Ten cups of buffer, 26 mm across and 65 mm high, stand in a row at 33.5 mm pitch in a small rack, and two of these parts, one above the other, keep them upright while probes dip into them. Taking the middle of the row as datum, the rack's three M4 screws with their 8 mm spacers stand at ±134 mm, 31 mm behind the row, and at the centre, 12 mm in front of it. There is room for 25 mm in front, 100 mm behind and 178 mm to each side; buffers and weak acids drip on it, and 600 are needed a year.

The part only steadies light cups, so a flat plate will do. Polypropylene resists the buffers, and laser cutting makes every hole in one pass with no tool to pay for.

I take 3 mm sheet, 336 x 76 mm, with 4 mm corners. The cup holes are 27 mm, which gives each cup 0.5 mm all round: it drops in easily and stays close to centre for the probe. At 33.5 mm pitch, 6.5 mm of plate remains between holes.

The row lies 19 mm from the front edge, which leaves 5.5 mm in front of the holes and keeps the plate inside its 25 mm. The centre screw sits in the gap between the two middle cups, with nearly 5 mm of material to either hole. All three screw holes are 4.5 mm. The plate is the same either way up, so upper and lower plates are one part.

The model, in OpenSCAD:

```openscad
// Standards plate. Its origin is the middle of its underside, 19 mm behind the middle of the row of cups; y runs to the rear.

$fn = 96;

CLEAR_4 = 4.5;
RACK_W = 336;
RACK_T = 3;
RACK_R = 4;
RACK_COUNT = 10;
RACK_PITCH_X = 33.5;
RACK_HOLE = 27;
STRIP_Y = 184;
STRIP_D = 76;
STRIP_HOLE_Y = 165;
STRIP_POST_Y = [196, 153, 196];

function spaced(count, pitch) = [for (k = [0 : count - 1]) (k - (count - 1) / 2) * pitch];

POST_X = spaced(3, 4 * RACK_PITCH_X);
posts = [for (i = [0 : len(POST_X) - 1]) [POST_X[i], STRIP_POST_Y[i] - STRIP_Y]];

module rounded_rectangle(width, depth, r) {
    offset(r = r)
        square([width - 2 * r, depth - 2 * r], center = true);
}

module plate() {
    linear_extrude(height = RACK_T)
        difference() {
            rounded_rectangle(RACK_W, STRIP_D, RACK_R);
            for (x = spaced(RACK_COUNT, RACK_PITCH_X))
                translate([x, STRIP_HOLE_Y - STRIP_Y])
                    circle(d = RACK_HOLE);
            for (p = posts)
                translate(p)
                    circle(d = CLEAR_4);
        }
}

plate();
```
